Fixing a cast steel handle to a food pan takes two of these, and each pan has two handles, so 120,000 are used a year. Each passes through a 0.76 mm stainless wall and a 4 mm pad, both with 6.2 mm holes; the pad offers a flat 16 mm across, and inside the pan a lid's skirt hangs 14 mm above the hole's centre. Its share of the lift is 50 N, acting 36 mm out from the wall, while the pad's top edge bears on the wall 15 mm above the hole; the joint lies below the food's level, must not leak, and goes through ovens and dishwashers.

Strength hardly matters here: prying pulls the rivet with 50 × 36 / 15 = 120 N, under 5 MPa in the shank. Sealing and the thin wall set the sizes.

The shank starts as 6 mm wire and swells to fill the 6.2 mm holes when it is set, which closes the leak path. A domed head, 12 mm across and 3 mm high, lies inside the pan. It covers 2.9 mm of wall all round the hole, and its smooth dome wipes clean. Outside, the tail spreads to 11 mm by 2 mm high, within the pad's flat, and clamps pad and wall together.

It is cold headed from stainless 304, the same metal as its neighbours; aluminium would corrode in a dishwasher. Leak-tightness is to be tested on set joints.

The model, in OpenSCAD:

```openscad
// Rivet. The head lies inside the pan, and the swollen shank fills and seals its hole.

$fn = 96;

pan_t = 0.76;
rivet_head_d = 12;  // the lid's rivets have the same head
rivet_head_h = 3;
rivet_tail_d = 11;
rivet_tail_h = 2;
rivet_d = 6;
rivet_play = 0.2;
pad_t = 4;
rivet_hole = rivet_d + rivet_play;

under = -pan_t;
over = pad_t;

// domed head: an arc that starts level on the axis and ends at the rim
head_bottom = under - rivet_head_h;
head_rim = under - rivet_head_h / 6;
dome_h = head_rim - head_bottom;
dome_r = (pow(rivet_head_d / 2, 2) + pow(dome_h, 2)) / (2 * dome_h);
dome_angle = asin(rivet_head_d / 2 / dome_r);
dome_steps = 24;

tail_fillet = rivet_tail_h / 2;
fillet_steps = 24;

module rivet_profile() {
    polygon(concat(
        [for (i = [0 : dome_steps - 1])
            let (a = dome_angle * i / dome_steps)
            [dome_r * sin(a), head_bottom + dome_r * (1 - cos(a))]],
        [
            [rivet_head_d / 2, head_rim],
            [rivet_head_d / 2, under],
            [rivet_hole / 2, under],
            [rivet_hole / 2, over],
            [rivet_tail_d / 2, over]
        ],
        [for (i = [0 : fillet_steps])
            let (a = 90 * i / fillet_steps)
            [rivet_tail_d / 2 - tail_fillet * (1 - cos(a)),
             over + rivet_tail_h - tail_fillet * (1 - sin(a))]],
        [[0, over + rivet_tail_h]]
    ));
}

rotate_extrude() rivet_profile();
```
